Inside a moulded-on household coupling, a cover has to shut the spring contacts off from melt at up to 20 MPa while letting their blades out to the cores. It seats on the back of the socket's floor inside a 46.8 mm skirt, whose snap bead closes over an edge 2.2 mm up; at 9.5 mm either side of centre it houses a contact 8.4 mm wide, ending 22.85 mm back, and admits a 9 by 11 mm spigot 6.6 long. The contacts' blades are 4 by 0.7 mm, 4.35 mm to one side of each pole; an earth strip 3.6 by 0.8 mm and 39.2 long lies across the floor between the poles, with a 4 by 0.8 mm blade 3.1 mm off centre, and its ends must be free to flex.

Melt pressure sets the shape. Glass-filled, flame-retardant PA6 is injection moulded into a 46.6 mm plate with two round towers. Taken as a plain ring, a pocket wall 2.5 mm thick sees 20 × 8.1 / 2.5 = 65 MPa; flat outer walls would bend as well.

Each pocket is 22.85 mm deep, so that the contact's back rests on its end. Beyond it a 45° funnel leads the blade into a slot 2 mm long and 0.06 smaller than the blade in width and thickness, which the blade itself shuts. The melt also presses the flat plate onto the floor and closes that joint.

A groove 0.9 mm deep holds the middle of the earth strip, and deepens to 2.1 towards the ends so that they can flex. Two channels flank a middle wall, one of them for the earth blade, with 1 mm of solid wall to the live pockets. A flat on the rim keeps the gate's scar off the skirt.

CAD program (CadQuery, mm):

```python
"""Rear cover."""

from math import sqrt

import cadquery as cq

DRAFT = 0.6
PLAY = 0.1
POLE_PITCH = 19
CLIP_GAP = 29
GROOVE_W = 4
GROOVE_WALL = 1.9
CONTACT_T, CONTACT_R, LEAF_W = 0.7, 1.4, 5
LEAF = [(3.85, 22.5), (3.85, 19), (1.62, 9), (2.7, 7)]
BRIDGE_T, BRIDGE_R, BRIDGE_W = 0.8, 0.8, 3.6
CLIP = [(19.2, BRIDGE_T / 2), (19.2, -6), (CLIP_GAP / 2 + 0.05, -12.4), (19.1, -17.6)]
COVER_D, COVER_T, GATE_FLAT = 46.6, 2.2, 22.7
BRIDGE_ROOM, BRIDGE_SPAN = 2.1, 2 * CLIP[0][0] + 2
POCKET_D, POCKET_W, TOWER_D, WEB_H = 11.2, 9.2, 16.2, 9.8
CHANNEL_W, CHANNEL_H, CHANNEL_PITCH = 2.8, 4.8, 4.9
POCKET_DEPTH = LEAF[0][1] + CONTACT_T / 2
FUNNEL, LAND, SLOT_GRIP = 1.5, 2, 0.06
COVER_END = POCKET_DEPTH + FUNNEL + LAND
BLADE_W = 4
CONTACT_BLADE = LEAF_W / 2 + PLAY + CONTACT_R + CONTACT_T / 2  # from the middle of the strip
BRIDGE_BLADE = BRIDGE_W / 2 + PLAY + BRIDGE_R + BRIDGE_T / 2
POLES = [(POLE_PITCH / 2, 0), (-POLE_PITCH / 2, 0)]
# centre and size of each blade's section
BLADES = {"L": ((POLE_PITCH / 2, -CONTACT_BLADE), (BLADE_W, CONTACT_T)),
          "N": ((-POLE_PITCH / 2, -CONTACT_BLADE), (BLADE_W, CONTACT_T)),
          "PE": ((BRIDGE_BLADE, 0), (BRIDGE_T, BLADE_W))}


def pocket_outlines():
    """The mouths of the two contact pockets: round, so that their walls carry the melt as arches."""
    r, w = POCKET_D / 2, POCKET_W / 2
    h = sqrt(r**2 - w**2)
    outlines = cq.Workplane("XY")
    for x, y in POLES:
        outlines = (
            outlines.moveTo(x + w, y + h)
            .threePointArc((x, y + r), (x - w, y + h))
            .lineTo(x - w, y - h)
            .threePointArc((x, y - r), (x + w, y - h))
            .close()
        )
    return outlines


def cover_form():
    """The outside of the rear cover."""
    # flat that keeps the gate's scar off the skirt
    flat_y = sqrt((COVER_D / 2) ** 2 - GATE_FLAT**2)
    disc = (
        cq.Workplane("XY")
        .moveTo(GATE_FLAT, flat_y)
        .threePointArc((-COVER_D / 2, 0), (GATE_FLAT, -flat_y))
        .close()
        .extrude(COVER_T)
    )
    # roof over the earth bridge
    roof_outline = (
        cq.Sketch()
        .rect(GROOVE_W + 2 * GROOVE_WALL, BRIDGE_SPAN + 2 * GROOVE_WALL)
        .vertices()
        .fillet(GROOVE_WALL)
    )
    roof = (
        cq.Workplane("XY", origin=(0, 0, COVER_T))
        .placeSketch(roof_outline)
        .extrude(BRIDGE_ROOM, taper=3)
    )
    # two round towers joined by a web
    y = WEB_H / 2
    x = POLE_PITCH / 2 - sqrt((TOWER_D / 2) ** 2 - y**2)
    end = (POLE_PITCH + TOWER_D) / 2
    towers = (
        cq.Workplane("XY", origin=(0, 0, COVER_T))
        .moveTo(x, -y)
        .threePointArc((end, 0), (x, y))
        .lineTo(-x, y)
        .threePointArc((-end, 0), (-x, -y))
        .close()
        .extrude(COVER_END - COVER_T, taper=DRAFT)
    )
    return disc.union(roof).union(towers)


# pockets, and two channels beside a middle wall, one of them for the earth blade; funnels lead the blades to their slots
pockets = pocket_outlines().extrude(COVER_END - LAND, taper=DRAFT)
channels = (
    cq.Workplane("XY")
    .rarray(CHANNEL_PITCH, 1, 2, 1)
    .rect(CHANNEL_W, CHANNEL_H)
    .extrude(COVER_END - LAND, taper=DRAFT)
)
room = cq.Workplane("XY").circle(COVER_D / 2).extrude(POCKET_DEPTH)
for (x, y), (width, height) in BLADES.values():
    funnel = (
        cq.Workplane("XY", origin=(x, y, POCKET_DEPTH))
        .rect(width - SLOT_GRIP + 2 * FUNNEL, height - SLOT_GRIP + 2 * FUNNEL)
        .workplane(offset=FUNNEL)
        .rect(width - SLOT_GRIP, height - SLOT_GRIP)
        .loft()
    )
    room = room.union(funnel)
pockets = pockets.union(channels).intersect(room)

cover = cover_form().cut(pockets)

# slots, tight all round on the blades; with the flat seat on the floor, which the melt presses shut, they keep it out
for (x, y), (width, height) in BLADES.values():
    slot = (
        cq.Workplane("XY", origin=(x, y, COVER_END - LAND))
        .rect(width - SLOT_GRIP, height - SLOT_GRIP)
        .extrude(LAND)
    )
    cover = cover.cut(slot)

# groove that holds the middle of the earth bridge and leaves its arms room to spring
groove = cq.Workplane("XY").rect(GROOVE_W, BRIDGE_SPAN).extrude(BRIDGE_T + PLAY)
arm_length = (BRIDGE_SPAN - CHANNEL_H - 2) / 2
arm_y = (BRIDGE_SPAN - arm_length) / 2
arms = (
    cq.Workplane("XY")
    .pushPoints([(0, arm_y), (0, -arm_y)])
    .rect(GROOVE_W, arm_length)
    .extrude(BRIDGE_ROOM)
)
cover = cover.cut(groove).cut(arms)

result = cover
```
